Please design the block that anchors the rear of a linear actuator. The actuator ends in a round stub, 20 mm in diameter and 32 mm long, with a 6.2 mm cross hole 23 mm from its case. The stub's axis lies 29.55 mm in front of a flat base plate and parallel to it.

The base plate is 76.2 mm wide and 6.35 mm thick. It has two 6.6 mm holes, 27.5 mm left and right of the axis and 12.7 mm from its rear edge, for M6 x 20 screws with lock nuts behind. The stub's cross hole runs left to right, parallel to the plate, and lies 16.45 mm from that rear edge. The cross bolt is M6 x 45 with a lock nut.

When it works, the actuator pushes back along its axis with 220 N. Because the load is offset it also tilts the stub with 12 N m, in the plane square to the base. Nothing else holds the actuator's rear. Yearly need: 60.

The cross bolt takes the 220 N thrust but lets the stub tilt about it, so the 12 N m has to go into a close bore. That rules out a simple clevis and asks for a solid block, here 6061 bar, sawn, stepped and bored.

It is 25.4 mm thick, with its back flush with the base plate. The stub then sits 18 mm deep in the 20 mm bore, and the couple at its ends is about 12 N m/12 mm = 1 kN, which passes from the top and bottom of the bore into the 8 mm side walls.

The post is 36 mm wide, so an M6 x 45 bolt leaves 9 mm for its lock nut. It is 44.45 mm high, with 4.9 mm over the bore.

The feet are only 12.7 mm high, which gives a key access to the M6 heads. These are sunk 8 mm, so a 20 mm screw passes foot and base plate and fills its lock nut. The bore's front edge is chamfered to lead the stub in.

CAD program (CadQuery, mm):

```python
"""Actuator mount. The actuator's rear stub sits in its bore and is held by a cross bolt.

The block's origin lies on the base plate, below the bore's axis, in the block's front face. From there y runs back
to the plate's rear edge at 25.4, and z runs away from the plate.
"""

import cadquery as cq

BOTH = (-1, 1)
CLEAR = {3: 3.4, 4: 4.5, 5: 5.5, 6: 6.6, 8: 9.0}
PLATE = 6.35
BAR = 12.7
RAIL = 38.1
RAIL_L = 419.1
CROSS_Y = PLATE + RAIL_L + RAIL / 2
HEAD_BORE = 11
LEAD_IN = 0.5
CLOSE_Z = 74
CLOSE_Y = 452
ROD_D = 20
STUB_HOLE_Y = 23
STUB_HOLE = 6.2
BASE_W, BASE_L = 76.2, 66
BASE_Y = CROSS_Y - RAIL / 2
MOUNT_T, MOUNT_H, MOUNT_POST, MOUNT_BOLT_X = 25.4, 44.45, 36, 27.5
MOUNT_SINK = 8
MOUNT_Y, MOUNT_AXIS = BASE_Y + BASE_L - MOUNT_T, CLOSE_Z - RAIL - PLATE
MOUNT_HOLES = [(s * MOUNT_BOLT_X, MOUNT_T / 2, BAR) for s in BOTH]
MOUNT_CROSS_HOLE = (-MOUNT_POST / 2, CLOSE_Y + STUB_HOLE_Y - MOUNT_Y, MOUNT_AXIS)


post = cq.Workplane("XY").box(MOUNT_POST, MOUNT_T, MOUNT_H, centered=(True, False, False))

mount = (
    cq.Workplane("XY")
    .box(BASE_W, MOUNT_T, BAR, centered=(True, False, False))
    .union(post)
    .copyWorkplane(cq.Workplane("XZ", origin=(0, 0, MOUNT_AXIS)))
    .cskHole(ROD_D, ROD_D + 2 * LEAD_IN, 90)
    .copyWorkplane(cq.Workplane("ZY", origin=MOUNT_CROSS_HOLE))
    .hole(STUB_HOLE)
    .copyWorkplane(cq.Workplane("XY"))
    .pushPoints(MOUNT_HOLES)
    .cboreHole(CLEAR[6], HEAD_BORE, MOUNT_SINK)
)

result = mount
```
